The cargo box of a drone is loaded from the rear. This part forms the wall round the opening and gives the hatch something to close on.

From the wall's centre: slotted corner posts stand left and right. Their faces are 126 mm out, and their slots are 4.3 mm wide and 4 mm deep. Floor and top plate are 200 mm apart. The hatch is a 2 mm sheet, 248 x 198 mm, that lies on the outer face. It has four captive M4 hand screws at x = ±118, y = ±93, which reach 6 mm past its inner face.

An item 180 mm wide and 140 mm high must go through. Cargo is lashed to the floor, so the wall sees only knocks and the hatch's screws, which are used many times a day. Splashes and dust. 60 a year.

A flat frame that drops into the posts' slots needs no fixings of its own, so I cut it by laser from 4 mm 5052 sheet. It is 259.4 x 199.7 mm: 0.3 mm short of each slot's bottom and 0.3 mm short of the height, so that it slides in after coating.

The window is 164 mm high. It is 212 mm wide below and steps out to 224 mm above, with 3 mm corners. The 180 x 140 mm item passes with a hand's guidance. The sides stay at least 17.7 mm wide, of which the posts hold nearly 4 mm.

Hand screws used daily would wear threads cut in soft sheet. The four holes are therefore 5.4 mm, drilled for pressed-in M4 steel nuts on the inner face. The nuts' bodies clear the posts by 4 mm, and the screws' 6 mm reach passes the sheet and fills the 2 mm nut.

The part in CadQuery (millimetres):

```python
"""Hatch frame."""

import cadquery as cq


def quad(x, y):
    return [(-x, -y), (x, -y), (x, y), (-x, y)]


CLINCH = {3: (4.2, 6.3, 1.5), 4: (5.4, 7.9, 2), 6: (8.7, 11, 4)}  # self-clinching nuts: hole, body and height
BOX_W = 296
BOX_BEVEL = (22, 12)
BOX_WALL_H = 200
FRAME_T = 4
SLOT_DEPTH = 4
SLOT_PLAY = 0.15
CORNER_IN = (BOX_W / 2 - BOX_BEVEL[0], 128)  # where the corner post ends, along the front and along the side
WINDOW = (106, 112, -77, 25, 31, 87)  # half widths below and above; sill, step and head
PANEL_SCREWS = quad(118, 93)

below, above, sill, step, stepped, head = WINDOW
side = [(below, sill), (below, step), (above, stepped), (above, head)]
window = (
    cq.Workplane("XY")
    .polyline(side + [(-x, y) for x, y in reversed(side)])
    .close()
    .extrude(FRAME_T)
    .edges("|Z")
    .fillet(3)
)

result = (
    cq.Workplane("XY")
    .rect(2 * (CORNER_IN[0] + SLOT_DEPTH - 2 * SLOT_PLAY), BOX_WALL_H - 2 * SLOT_PLAY)
    .extrude(FRAME_T)
    .cut(window)
    .faces(">Z")
    .workplane(origin=(0, 0, FRAME_T))
    .pushPoints(PANEL_SCREWS)
    .hole(CLINCH[4][0])
)
```
